Behind this door on a carrier's side are servo drives that a fitter must reach by hand. It closes an opening of 723 × 380 mm with corners of 100 mm radius, which starts 11 mm from the hinge line. Two hinges, 130 mm above and below mid-height, have M5 screws 19 mm from the hinge line and 28 mm either side of each hinge's middle. A quarter-turn latch with a 22 mm neck sits 700 mm from the hinge line and 50 mm above mid-height; two M5 screws hold its handle, 35 and 100 mm below the neck. The door lies flat on the wall and sees dust, splashes and knocks. Make 48 a year.

A flat leaf is enough, because the wall round the opening backs it. I laser-cut it from 5 mm S355. It needs no folded edge to stay flat, and the hinge screws get threads in the plate itself. It weighs about 12 kg, which two hinges carry easily.

The leaf starts 2 mm from the hinge line, ends at 745 mm and is 410 mm high. It laps the opening by 9 mm at the hinges, 11 mm at the latch and 15 mm above and below. That also hides the opening's large corners, and the door's own can be a plain 8 mm.

Four M5 threads take the hinges. The latch has a 22.5 mm hole, and the handle two holes of 5.5 mm, so its screws go in from behind and can't be undone from outside.

There is no gasket, so the lap keeps off splashes but not fine dust.

The model, in build123d:

```python
"""Drive door."""

from functools import cache
from build123d import *

DOOR_H = 410
DOOR_T = 5
DRIVE_DOOR_W = 745
HINGE_PITCH = 260
HINGE_GAP = 2
HINGE_SCREW, HINGE_SCREW_X, HINGE_SCREW_Y = 5, 19, 28
HANDLE_IN = 45
HANDLE_UP = 50
HANDLE_SCREW_YS = (-35, -100)
STOP_HOLE_D = 22.5
SMALL_SCREW = 5
CLEAR = {4: 4.5, 5: 5.5, 6: 6.6, 8: 9, 10: 11, 12: 13.5, 14: 15.5, 16: 17.5, 20: 22, 24: 26}  # ISO 273, medium
HINGE_SPOTS = [(HINGE_SCREW_X, s * HINGE_PITCH / 2 + t * HINGE_SCREW_Y) for s in (-1, 1) for t in (-1, 1)]


def door_holes(width):
    """Tapped holes for the hinges, and clearance holes for the handle."""
    return HINGE_SPOTS, [(width - HANDLE_IN, HANDLE_UP + y) for y in HANDLE_SCREW_YS]


def cut_circles(spots, d):
    with Locations(*spots):
        Circle(d / 2, mode=Mode.SUBTRACT)


def span(x0, x1, y0, y1, mode=Mode.ADD):
    """A rectangle between two pairs of edges."""
    with Locations(((x0 + x1) / 2, (y0 + y1) / 2)):
        Rectangle(x1 - x0, y1 - y0, mode=mode)


def door(width):
    """X runs from the hinge line to the latch."""
    tapped, clear = door_holes(width)
    with BuildPart() as leaf:
        with BuildSketch() as outline:
            span(HINGE_GAP, width, -DOOR_H / 2, DOOR_H / 2)
            fillet(outline.vertices(), 8)
            cut_circles(tapped, HINGE_SCREW)
            cut_circles(clear, CLEAR[SMALL_SCREW])
            cut_circles([(width - HANDLE_IN, HANDLE_UP)], STOP_HOLE_D)
        extrude(amount=DOOR_T / 2, both=True)
    return leaf.part


@cache
def make_drive_door():
    return door(DRIVE_DOOR_W)


result = make_drive_door()
```
